The rotor shaft of a 300 kg unmanned helicopter runs in two ball bearings between two frame plates. This part holds the upper one. Datum: shaft axis and the bearing's upper face.

- Bearing: 90 mm outside, 20 mm wide, entering from above. A 57 mm sleeve on the shaft leaves below it.
- Plates: inner faces 110 mm apart, 4 mm thick. Each has two 9 mm holes, 45 mm ahead of and behind the axis, 15 mm below the datum.
- Room: 62 mm forward, 65 mm aft, 37 mm down, nothing above the datum.
- Load: 8 kN level, toward the rear, from a belt drum above. The other bearing takes the lift.
- Outdoors, with dust and rain.
- 20 a year.

The block has to carry 8 kN from the bearing into two thin plates and keep the seat round. I mill it from 6061-T6 as one box, 110 × 116 × 30 mm, so that it also spaces the plates.

The seat is 20 mm deep and 0.02 mm smaller than the bearing, with a lead-in for pressing. Below it a 10 mm lip with an 81 mm hole supports the outer ring and clears the 57 mm sleeve.

The bore leaves 10 mm of wall beside the plates and 13 mm at the ends. Two M8 threads enter each side, so each screw carries about 2 kN. They sit 45 mm from the axis, level with the bore's front and rear edges. There the round bore has curved away, and the blind holes end in solid metal instead of breaking into the seat.

Seat and lip are cut from above in one clamping; the side threads follow in a jig.

CAD program (CadQuery, mm):

```python
"""Upper block."""

import cadquery as cq

FRAME_HALF = 55
SIDES = (1, -1)
PITCH = 1.25  # M8
LEAD_IN = 0.5
SNUG = 0.02

outside, width = 90, 20  # bearing 6210
length = 116
thick = 30
screw = 45


def side_tapped(body, spots, size, depth):
    """Blind threads in both sides, with their core holes three pitches deeper."""
    for s in SIDES:
        side = cq.Plane(origin=(s * FRAME_HALF, 0, 0), xDir=(0, s, 0), normal=(s, 0, 0))
        body = (
            body.copyWorkplane(cq.Workplane(side))
            .pushPoints([(s * y, z) for y, z in spots])
            .cboreHole(size - PITCH, size, depth, depth + 3 * PITCH)
        )
    return body


part = (
    cq.Workplane("XY", origin=(0, 0, -thick))
    .box(2 * FRAME_HALF, length, thick, centered=(True, True, False))
    .faces(">Z")
    .workplane()
    .cboreHole(outside - 9, outside - SNUG, width)
)

# A lead-in for the bearing seat
part = part.faces(">Z").edges("%CIRCLE").chamfer(LEAD_IN)

result = side_tapped(part, [(s * screw, -thick / 2) for s in SIDES], 8, 18)
```
